This shaft turns a clamp's two arms. Distances are from its middle plane and axis.

- Drive: 8.8 kN at a pin 31.75 mm from the axis, through a bush of 17.54 mm outside diameter, 10 mm long, between links 5.1 mm either side
- Needle bearings, running on the shaft at 25.4 mm: from 11.5 to 22.6 mm
- Thrust needles: from 7.0 mm outward, rolling out to 36.4 mm diameter
- Closed stop: a hard face 15.5 mm above the crank's centre line, from 13 to 21 mm out
- Arms: hubs from 26.6 to 49.6 mm, with 22 mm hexagon sockets, flats square to the crank; 140 N m each, without rattle, removable; a 7 mm dog point enters from above at 38.1 mm
- Room for the crank: radius 20.8 mm at the shaft, 13.5 mm at the pin
- 2,500 a year, 3 million cycles

Crank and shaft are one forging in 16MnCr5, so no joint has to carry the 280 N m. The part is turned and milled, then case hardened between the hexagons, where needles run and the stop strikes. The needles' tracks are ground after hardening. The hexagons stay tough.

The crank is 10 mm thick, with radii of 19.5 and 12.2 mm; beside its hub it bends at about 70 MPa. A lug on its flank is milled to the stop's 15.5 mm. The 25.4 mm journals see 43 MPa in torsion.

A plain hexagon would rattle, so each end is slit and has a G1/4 thread, in which a taper plug spreads it in the arm. The slit is 1.6 mm wide and ends in a 4 mm cross hole, since a sharp root would start cracks. That leaves 10.4 mm of unslit hexagon in the arm. A 7.5 mm seat takes the dog point that keeps the arm on.

The model, in build123d:

```python
"""Crankshaft. Each end is a slit hexagon that a taper plug spreads in the arm; a dog screw in its seat keeps the arm on."""

from collections import namedtuple
from math import acos, cos, degrees, radians, sin, tan
from build123d import *

Tap = namedtuple("Tap", "d pitch depth drill drill_depth")
DRILL_POINT = 140
LEAD_IN = 0.5
FLOOR_CORNER = 0.5
FORGING_STOCK = 1.3
SLIP = 0.05
CRANK = 1.25 * IN
EYE_D = 17.5
TONGUE = 10
SIDE_PLAY = 0.1
SIDE = 26
CAVITY = 11.5
THRUST_CAGE = 2
THRUST_WASHER = 2.4
LUG_HEIGHT, LUG_START, LUG_END = 15.5, 11, 17
ARM_WIDTH = 23
ARM_GAP = 0.6
ARM_HUB_D = 57
HEX_AF = 22
DOG_SCREW_LENGTH = 20
DOG = 5
ARM_Y = SIDE + ARM_GAP + ARM_WIDTH / 2
JOURNAL_D, JOURNAL_END, SHAFT_END, SHAFT_LEAD = 1 * IN, SIDE + ARM_GAP, 49, 2
CRANK_HUB_R, CRANK_TIP_R = 19.5, 12.2
RACE_D, RACE = 37, CAVITY - THRUST_WASHER - THRUST_CAGE - SIDE_PLAY
SPREAD_TAP = Tap(13.16, IN / 19, 12.5, 11.8, 15)  # G1/4, for the R1/4 taper plug that spreads the end
SLIT, SLIT_DEPTH, SLIT_ROOT_D = 1.6, 10, 4  # the slit ends in a cross hole, which keeps cracks from starting at its root
DOG_SEAT_D, DOG_SEAT_R = 7.5, ARM_HUB_D / 2 - DOG_SCREW_LENGTH


def half_section(points):
    """The half section of a round piece about Z, from (diameter, z) corners."""
    with BuildSketch(Plane.XZ) as section:
        with BuildLine():
            Polyline([(d / 2, z) for d, z in points], close=True)
        make_face()
    return section.sketch


def both_ends(points):
    """Corners for z above zero, completed by their mirror image."""
    return [(d, -z) for d, z in reversed(points)] + points


def point_length(d):
    return d / 2 / tan(radians(DRILL_POINT / 2))


def drilled(d, depth, lead=0):
    """The room that a drill leaves below z = 0, with a countersink of lead."""
    mouth = [(d + 2 * lead, 0), (d, -lead)] if lead else [(d, 0)]
    with BuildPart() as hole:
        revolve(half_section([(0, 0), *mouth, (d, -depth), (0, -depth - point_length(d))]), Axis.Z)
    return hole.part


def tapped(tap, lead=LEAD_IN):
    """The room of a tapped hole below z = 0."""
    mouth = [(tap.d + 2 * lead, 0), (tap.d, -lead)] if lead else [(tap.d, 0)]
    with BuildPart() as hole:
        revolve(half_section([(0, 0), *mouth, (tap.d, -tap.depth), (0, -tap.depth)]), Axis.Z)
        add(drilled(tap.drill, tap.drill_depth))
    return hole.part


def polar(radius, angle, centre=(0, 0)):
    return (centre[0] + radius * cos(radians(angle)), centre[1] + radius * sin(radians(angle)))


def lever_outline(hub, tip):
    """Two circles a crank's length apart, with their common tangents."""
    touch = degrees(acos((hub - tip) / CRANK))
    with BuildSketch() as lever:
        Polygon(polar(hub, -touch), polar(tip, -touch, (CRANK, 0)), polar(tip, touch, (CRANK, 0)), polar(hub, touch), align=None)
        Circle(hub)
        with Locations(Location((CRANK, 0), 180)):
            Circle(tip)
    return lever.sketch


def crank_outline():
    """The crank as forged; the stop lug stands on its +y flank."""
    lug = LUG_HEIGHT + FORGING_STOCK
    with BuildSketch() as crank:
        add(lever_outline(CRANK_HUB_R, CRANK_TIP_R))
        Polygon((0, 0), polar(CRANK_TIP_R, 73, (CRANK, 0)), (LUG_END, lug), polar(CRANK_HUB_R, 80), align=None)
    return crank.sketch


end = [(RACE_D, RACE), (JOURNAL_D, RACE), (JOURNAL_D, SHAFT_END - SHAFT_LEAD), (JOURNAL_D - 2 * SHAFT_LEAD, SHAFT_END), (0, SHAFT_END)]
with BuildPart() as shaft:
    extrude(crank_outline(), TONGUE / 2, both=True)
    revolve(half_section(both_ends(end)), Axis.Z)
    shoulders = both_ends([(RACE_D, TONGUE / 2), (JOURNAL_D, RACE)])
    fillet([shaft.edges().sort_by_distance((-d / 2, 0, z))[0] for d, z in shoulders], FLOOR_CORNER)
    with BuildSketch(), Locations((LUG_START, LUG_HEIGHT)):
        RectangleRounded(CRANK, CRANK, FLOOR_CORNER, align=Align.MIN)
    extrude(amount=CAVITY, both=True, mode=Mode.SUBTRACT)
    with Locations((CRANK, 0, TONGUE / 2)):
        CounterSinkHole(EYE_D / 2, EYE_D / 2 + LEAD_IN, counter_sink_angle=90)
    for side in (Plane.XY, Plane.XY.rotated((180, 0, 0))):
        with BuildSketch(side.offset(JOURNAL_END)):
            Circle(JOURNAL_D)
            RegularPolygon((HEX_AF - SLIP) / 2, 6, major_radius=False, rotation=30, mode=Mode.SUBTRACT)
        extrude(amount=SHAFT_END, mode=Mode.SUBTRACT)
        with Locations(side.offset(SHAFT_END)):
            add(tapped(SPREAD_TAP), mode=Mode.SUBTRACT)
            Box(2 * JOURNAL_D, SLIT, 2 * SLIT_DEPTH, mode=Mode.SUBTRACT)
            with Locations((0, 0, -SLIT_DEPTH)):
                Cylinder(SLIT_ROOT_D / 2, 2 * JOURNAL_D, rotation=(0, 90, 0), mode=Mode.SUBTRACT)
    with Locations((0, DOG_SEAT_R, ARM_Y), (0, DOG_SEAT_R, -ARM_Y)):
        Cylinder(DOG_SEAT_D / 2, DOG, rotation=(-90, 0, 0), align=(Align.CENTER, Align.CENTER, Align.MIN), mode=Mode.SUBTRACT)

result = shaft.part
```
